Five air and paint hoses, together 18 mm thick, cross a robot's elbow. Their slack lies flat against the back of the upper arm as a U that rolls to and fro when the elbow moves. A guide must hold it there.

Requirements, measured from the arm's flat back:

- The U's legs are 118 mm apart, centre to centre, and run lengthwise. Hoses enter and leave at both ends and swing sideways there.
- The hoses should not bend over a sharp edge; they bear a radius of 40 mm.
- Another link's hoses sweep past 50 mm from the arm's back.
- The arm offers four M4 threads, 6 mm deep, 180 mm apart lengthwise and 164 across.
- Solvent vapour is present, so the part must not hold a static charge. Expect temperature swings of 30 K.
- Make 300 a year.

The legs and the bundle need 118 + 18 = 136 mm, so the channel is 142 mm wide and 27 high, open toward the arm. It is 250 mm long.

Over the last 60 mm both mouths flare on a radius of 160 mm, far gentler than the hoses need, and so they slide over no edge. The flare brings the height to 41 mm, which still clears the hoses that sweep past at 50.

An antistatic grade of HDPE is slippery and carries charge away. It also grows with heat: 180 mm × 0.00015 × 30 K = 0.8 mm. The holes for the M4 screws are therefore 5.5 mm.

Thermoforming needs one cheap raised tool, where an injection mould would not pay at 300 a year. It asks for an even wall, here 2.3 mm, sides leaning by 5 degrees and rounded corners. The flat sheet left along both sides becomes the screw flanges, and the rest is trimmed off.

The part in CadQuery (millimetres):

```python
"""Hose tray. The hoses lie in it in a U, which rolls forward and pays them out as the elbow opens; both mouths are belled, so that they slide over no edge."""

import math
import cadquery as cq

CLEAR = {3: 3.4, 4: 4.5, 5: 5.5, 6: 6.6, 8: 9, 10: 11, 12: 13.5, 16: 17.5, 20: 22}
TRAY_L = 250
TRAY_W = 142
TRAY_H = 27
TRAY_T = 2.3
TRAY_R = 6
TRAY_FOOT = 19
TRAY_BELL, TRAY_BELL_R, TRAY_DRAFT, TRAY_SCREW_PITCH = 60, 160, 5, (180, TRAY_W + 22)


def tray_section(x, skin=0):
    """The room in the hose tray, grown by skin; toward each mouth it widens along an arc."""
    grown = TRAY_BELL_R - math.sqrt((TRAY_BELL_R - skin) ** 2 - max(0, x + TRAY_BELL - TRAY_L / 2) ** 2)
    h = TRAY_H + grown
    foot = TRAY_W / 2 + grown
    top = foot - h * math.tan(math.radians(TRAY_DRAFT))
    return (
        cq.Sketch()
        .polygon([(-foot, 0), (foot, 0), (top, h), (-top, h), (-foot, 0)])
        .vertices(">Y")
        .fillet(TRAY_R + grown)
        .reset()
        .moved(cq.Location(cq.Vector(0, 0, x)))
    )


def tray_form(skin=0):
    straight = TRAY_L / 2 - TRAY_BELL
    bell = (
        cq.Workplane("YZ")
        .placeSketch(*[tray_section(straight + k * TRAY_BELL / 4, skin) for k in range(5)])
        .loft()
    )
    return (
        cq.Workplane("YZ")
        .placeSketch(tray_section(0, skin))
        .extrude(straight)
        .union(bell)
        .mirror("YZ", union=True)
    )


plate = (
    cq.Workplane("XY")
    .box(TRAY_L, TRAY_W + 2 * TRAY_FOOT, TRAY_T, centered=(True, True, False))
    .faces(">Z")
    .workplane()
    .rarray(*TRAY_SCREW_PITCH, 2, 2)
    .hole(CLEAR[5])
)

tray = tray_form(TRAY_T).union(plate).cut(tray_form())

result = tray
```
